- Joins an electric motor to the end of a tubular arm on a small multirotor; 600 a year.
- Datum: motor axis, upright, 16 mm beyond the tube's end.
- Motor: base 27.4 mm across, standing on top. Four M3 threads, two opposite at radius 8 mm and two at 9.5 mm, on diagonals 45° from the arm's line. The shaft's end turns 0.6 mm below the base.
- Tube: 12 mm bore. A plug inside has a flat seat 18 mm long, 1 mm below the tube's axis, with M2 threads 5 and 14 mm in from the end.
- Three motor leads enter the tube above the seat; their undersides are 2.8 mm over the tube's axis.
- Loads at the motor axis: 6 N of lift, and a 30 N knock up or down.
- Outdoors, dry.

The knock decides the material. At the outer M2 hole the tongue sees 30 N x 21 mm over (11.6 - 2.2) x 2² / 6 = 6.3 mm³, which is 100 MPa. Phenolic laminate breaks at about that; 7075-T6 yields near 480 MPa. Flat sheet, laser cut and black anodised, needs no form tool.

At 2 mm thick, the plate lies evenly about the tube's axis. The bore is 11.8 mm wide at its faces, so the 11.6 mm tongue just slides in. It stops 0.3 mm short of the seat's inner end.

The head is a 28 mm disc that carries the whole motor base. It narrows to the tongue in straight flanks, with 1.5 mm radii at the neck. An 8 mm hole clears the turning shaft and still leaves 2.4 mm of metal to the nearest screw holes.

The part in CadQuery (millimetres):

```python
"""Motor plate."""

import math
import cadquery as cq

MOTOR_R = 230
PLATE_T = 2
CLEAR = {2: 2.2, 2.5: 2.7, 3: 3.2, 4: 4.5}
TUBE_TO = 214
PLUG_FLAT = 18
TONGUE_W = 11.6
TONGUE_SCREWS = (5, 14)  # from the tube's end
MOTOR_D = 28
MOTOR_HOLES = [(r * math.cos(math.radians(a)), r * math.sin(math.radians(a))) for r, a in ((8, 45), (9.5, 135), (8, 225), (9.5, 315))]


def polar(angle, along, across=0, z=0):
    """The point that lies so far along a ray from the centre and so far to its left."""
    c, s = math.cos(math.radians(angle)), math.sin(math.radians(angle))
    return (along * c - across * s, along * s + across * c, z)


end = TUBE_TO - MOTOR_R
x, y, _ = polar(120, MOTOR_D / 2)
tongue = (
    cq.Workplane("XY")
    .polyline([
        (x, y),
        (end + 1, TONGUE_W / 2),
        (end - PLUG_FLAT + 0.3, TONGUE_W / 2),
        (end - PLUG_FLAT + 0.3, -TONGUE_W / 2),
        (end + 1, -TONGUE_W / 2),
        (x, -y),
    ])
    .close()
    .extrude(PLATE_T)
    .edges("|Z")
    .filter(lambda e: e.Center().x < end + 2)
    .fillet(1.5)
)
holes = (
    cq.Workplane("XY")
    .circle(4)  # the shaft's end turns here
    .pushPoints(MOTOR_HOLES)
    .circle(CLEAR[3] / 2)
    .pushPoints([(end - s, 0) for s in TONGUE_SCREWS])
    .circle(CLEAR[2] / 2)
    .extrude(PLATE_T)
)
plate = cq.Workplane("XY").circle(MOTOR_D / 2).extrude(PLATE_T).union(tongue).cut(holes)

result = plate
```
